- Metal heart of the large brake knob on a camera tilt head: it runs on the shaft and pushes a thrust bearing.
- Datum: the face that meets the bearing's washer, 21 mm across with an 8 mm bore.
- The stainless shaft has an M8 thread that ends 14.1 mm from the datum when the brake is locked. A 12 mm washer is fixed there, and must stop the core after 1.1 mm of unwinding.
- A grip of glass-filled nylon is moulded round the core. The mould needs something true to centre it by, and plastic may not get into the thread.
- Loads: 6.1 kN of thrust, and 4 N m from the hand through the grip.
- The thread is turned under load all its life, greased.

Brass C360 runs on a stainless thread without seizing and cuts quickly, so the core is turned, knurled and tapped from bar. The bearing face is finished in a second chucking.

It is 13 mm long, which leaves exactly 1.1 mm to the washer. The thread takes 11 mm of that. Its flanks have about 134 mm² in contact, so 6.1 kN gives 45 MPa.

A flange 20 mm across and 2 mm thick spreads the thrust over the bearing washer, at about 24 MPa. In its mouth an 8.5 mm counterbore, 2 mm deep, centres the core on the mould's pin and closes that end against plastic.

The 13 mm body is knurled to take the hand's 4 N m. A groove 2 mm wide, down to 11.5 mm, fills with nylon and keeps the grip from pulling off.

CAD program (CadQuery, mm):

```python
"""Knob core."""

import cadquery as cq

SHAFT_M = 8
CORE_D = 13
CORE_L = 13
FLANGE_D = 20
FLANGE_T = 2
MOUTH_D = 8.5
CORE_GROOVE_Z = 3.5
CORE_GROOVE_W = 2
CORE_GROOVE_D = 11.5


def ring(outer, bore, length):
    return cq.Workplane("XY").circle(outer / 2).circle(bore / 2).extrude(length)


core = (
    cq.Workplane("XY")
    .circle(FLANGE_D / 2)
    .extrude(FLANGE_T)
    .union(cq.Workplane("XY").circle(CORE_D / 2).extrude(CORE_L))  # knurled
    .cut(ring(CORE_D, CORE_GROOVE_D, CORE_GROOVE_W).translate((0, 0, CORE_GROOVE_Z)))
    .cut(cq.Workplane("XY").circle(SHAFT_M / 2).extrude(CORE_L))
    .cut(cq.Workplane("XY").circle(MOUTH_D / 2).extrude(FLANGE_T))
)

result = core
```
